Two amplifiers sit on top of a metal plate, and their 58 V supply hangs below it. Please design the positive conductor: 90 A from the supply, 45 A to each amplifier.

Datum: the supply's terminal face, on the centreline, at terminal height. The face looks rearwards.
- Supply terminal: M5 thread at x = -8.
- Amplifier terminals: M4 threads in 9 mm posts at x = ±50, 27 mm forward, tops 58.8 mm up.
- The plate lies from 26 to 42 mm up. Its slot is 35 mm wide and 9 long, centred 1.5 mm behind the face.
- The negative conductor rises at x = 2 to 14, then crosses to both sides, 5 to 17 mm forward, with its top 53 mm up.
- An earthed wall stands 6.5 mm behind the face.

Air around it reaches about 55 C. Yearly need: 500.

One T-shaped blank covers the whole route: a stem from the supply up through the slot, and a cross arm over both posts. It is laser-cut from 3 mm ETP copper, bent once to a 3 mm inside radius, and tinned so that the contact faces stay clean.

The stem is 12 mm wide: 90 A in 36 mm² is 2.5 A/mm². At the 6 mm terminal hole it is 5 A/mm², over a few millimetres only. In the arm, 45 A passes 21 mm² beside each 5 mm hole.

The stem stands 3 mm clear of the slot's long edges, 3.5 mm from its end and 4 mm from the negative conductor. After the bend it runs forward at post height, 5.8 mm above the negative arm, so no insulating sleeve is needed. Both hole sizes leave 0.5 mm of play all round their screws, which takes up the scatter between supply and amplifiers.

CAD program (FreeCAD, mm):

```python
"""Plus bar.

The origin is on the centreline, 1.5 mm behind the supply's terminal face and 34 mm above its terminals,
at half the plate's thickness. Y points to the rear, Z up. AMP_Y and BUS_Y are measured from the front of the case.
"""

import math

import FreeCAD as App
import Part
from FreeCAD import Vector

DECK = 8
POLE_Z = -26
BUS_W, BUS_T, BUS_X, BUS_Y = 12, 3, 8, 253.5
AMP_T = 0.8
AMP_X, AMP_Y = 50, 138  # the middle of each transistor
SPREADER = (88, 150, 8)
PLUS_Y = 87
TERMINAL = (9, 8)


def folded(foot, top, end, t, width):
    """A strip of sheet along its middle line, bent to an inside radius of one thickness."""
    by, bz = -1.5 * t, top - 1.5 * t  # the centre of the bend

    def on_bend(r, angle):
        a = math.radians(angle)
        return Vector(-width / 2, by + r * math.cos(a), bz + r * math.sin(a))

    def bend(r):
        return Part.Arc(on_bend(r, 0), on_bend(r, 45), on_bend(r, 90)).toShape()

    outside = [Vector(-width / 2, t / 2, foot), on_bend(2 * t, 0)]
    inside = [Vector(-width / 2, -t / 2, foot), on_bend(t, 0)]
    over = [on_bend(2 * t, 90), Vector(-width / 2, end, top + t / 2)]
    under = [on_bend(t, 90), Vector(-width / 2, end, top - t / 2)]
    section = Part.Wire([
        Part.makeLine(*outside),
        bend(2 * t),
        Part.makeLine(*over),
        Part.makeLine(over[1], under[1]),
        Part.makeLine(under[1], under[0]),
        bend(t),
        Part.makeLine(inside[1], inside[0]),
        Part.makeLine(inside[0], outside[0]),
    ])
    return Part.Face(section).extrude(Vector(width, 0, 0))


MINUS_Z = DECK + SPREADER[2]
PLUS_Z = MINUS_Z + AMP_T + TERMINAL[1]
x = -BUS_X
y = PLUS_Y
z = PLUS_Z

reach = AMP_Y + y - BUS_Y
strip = folded(POLE_Z - DECK - 8, z + BUS_T / 2, reach, BUS_T, BUS_W)
strip.translate(Vector(x, 0, 0))

length = 2 * AMP_X + 14
cross = Part.makeBox(length, BUS_W, BUS_T, Vector(-length / 2, reach - BUS_W / 2, z))
cross = cross.makeFillet(3, [e for e in cross.Edges if e.BoundBox.ZLength > BUS_T / 2])

bar = strip.fuse(cross).removeSplitter()

holes = [
    Part.makeCylinder(5 / 2, BUS_T + 2, Vector(i * AMP_X, reach, z - 1))
    for i in (-1, 1)
]
holes.append(
    Part.makeCylinder(6 / 2, BUS_T + 2, Vector(x, -BUS_T / 2 - 1, POLE_Z - DECK), Vector(0, 1, 0))
)
bar = bar.cut(holes)

result = bar
Part.show(result)
```
